The motor that turns the work on a welding positioner sits in the path of spatter and needs a sleeve around it. Taking the gear's rear face as datum, a neck of 141.4 x 142 mm, its corners rounded to 8 mm, stands out 30 mm, with an M5 thread in the middle of each of its two 142 mm-spaced sides, 15 mm from the face. The motor behind it is 100 mm square, on the same centre line, and ends 135 mm from the face. A separate flat lid closes the far end. The sleeve comes off by hand for service and carries nothing but itself. We need 40 a year.

Stock square tube already has this shape. At 150 x 150 x 4 mm its inside measures a nominal 142 mm, and the neck locates it. Bending and seaming a box from sheet would only add work, so the hood is sawn from S235 tube, milled at its mouth and drilled.

Without the milling the hood may not go on. Across the threaded sides 142 mm would meet 142 mm with no play, and stock tube can be 1.2 mm under size with walls 0.4 mm over, which makes the inside 2 mm too tight, besides the weld seam in it. So the open end is milled out to 142.4 mm square, 31 mm deep, with corners of 8 mm radius, which gives the neck at least 0.4 mm of play. Even the smallest tube then keeps about 3.2 mm of wall there.

A length of 145 mm puts its edge on the gear's face and leaves 10 mm between motor and lid. Around the motor there are 21 mm of air on each side. Two 5.5 mm holes, opposite each other and 15 mm from the open end, meet the neck's threads, so two screws release the hood. The lid is welded to the other end. The 4 mm wall is far more than the load asks, and it stands up to spatter and knocks.

The part in build123d (millimetres):

```python
"""Motor hood."""

import math
from types import SimpleNamespace as Sizes
from build123d import *

CENTRE = [(0, 0)]
CLEAR = {3: 3.4, 4: 4.5, 5: 5.5, 6: 6.6, 8: 9, 10: 11, 12: 13.5, 16: 17.5, 20: 22}
MOTOR_HOOD = Sizes(section=(150, 150, 4, 8), length=145, t=4, mouth=(142.4, 31, 8))  # mouth: width, depth and corner radius
LOW = (Align.CENTER, Align.CENTER, Align.MIN)
HERE = Location()
SIDE = Rot(90, 0, 0)  # sketch in x and z, heights toward -y


def boss(d, z0, z1, places=CENTRE, on=HERE, mode=Mode.ADD):
    with Locations(*[on * Pos(x, y, min(z0, z1)) for x, y in places]):
        Cylinder(d / 2, abs(z1 - z0), align=LOW, mode=mode)


def bore(d, z0, z1, places=CENTRE, on=HERE):
    boss(d, z0, z1, places, on, Mode.SUBTRACT)


def block(dx, dy, z0, z1, places=CENTRE, on=HERE, radius=0, draft=0, mode=Mode.ADD):
    """A rectangle from z0 to z1, with round corners and with draft that starts at z0."""
    with BuildSketch(Plane(on * Pos(0, 0, z0))) as plan:
        with Locations(*places):
            RectangleRounded(dx, dy, radius) if radius else Rectangle(dx, dy)
    if not draft:
        return extrude(plan.sketch, z1 - z0, mode=mode)
    less = abs(z1 - z0) * math.tan(math.radians(draft))
    with BuildSketch(Plane(on * Pos(0, 0, z1))) as top:
        with Locations(*places):
            RectangleRounded(dx - 2 * less, dy - 2 * less, radius - less)
    loft([plan.sketch, top.sketch], ruled=True, mode=mode)


def pocket(dx, dy, z0, z1, places=CENTRE, on=HERE, radius=0):
    block(dx, dy, z0, z1, places, on, radius, mode=Mode.SUBTRACT)


def box_section(size, length, on=HERE):
    w, h, wall, radius = size
    block(w, h, 0, length, on=on, radius=radius)
    pocket(w - 2 * wall, h - 2 * wall, 0, length, on=on, radius=radius - wall)


half = MOTOR_HOOD.section[0] / 2
with BuildPart() as hood:
    box_section(MOTOR_HOOD.section, MOTOR_HOOD.length)
    wide, deep, radius = MOTOR_HOOD.mouth
    pocket(wide, wide, 0, deep, radius=radius)  # milled, so that even the tightest stock tube passes over the neck
    bore(CLEAR[5], -half, half, [(0, 15)], SIDE)

result = hood.part
```
